- Gives a profile rail a true, firm seat on a robot's vertical arm.
- Arm: steel tube 70 × 70 mm, 3 mm wall, 6 mm corner radius. Its wall has 6.6 mm holes in line with the rail's.
- Rail: 23 mm wide, 2,020 mm long, for M6 screws at 60 mm pitch, the first 20 mm from the end. The M6 × 20 screws pass through 13 mm of rail.
- Load: a guide block pulls the rail off the arm with up to 4 kN in a hard stop.
- The arm is lifted in every cycle, so each kilogram counts.
- 400 a year.

A 3 mm tube wall is neither straight enough for a rail nor thick enough for its threads. A strip of bright S235 flat bar, 25 × 8 mm, is sawn to the rail's 2,020 mm and welded on. Heat bends it, so it is milled and ground flat only then, down to 6 mm, and the 34 M6 threads are drilled and tapped in the same weldment.

Six millimetres is one screw diameter of thread. It yields at roughly 11 kN, above both the 4 kN pull and the screw's own preload; half that depth would strip while tightening. The screw's last millimetre runs into the hole in the tube. At 10 mm thick the strip would weigh 1.6 kg more. The width leaves 1 mm on each side of the rail.

The part in CadQuery (millimetres):

```python
"""Arm strip."""

import cadquery as cq

RAIL_PITCH = 60
STRIP_W = 25
ARM_STRIP = 6
Y_RAIL_LENGTH = 2020
Y_RAIL_END = 20
Y_RAIL_HOLES = range(Y_RAIL_END, Y_RAIL_LENGTH, RAIL_PITCH)

result = (
    cq.Workplane("XY")
    .box(STRIP_W, ARM_STRIP, Y_RAIL_LENGTH, centered=(True, False, False))
    .copyWorkplane(cq.Workplane("XZ"))
    .pushPoints([(0, z) for z in Y_RAIL_HOLES])
    .hole(6)
)
```
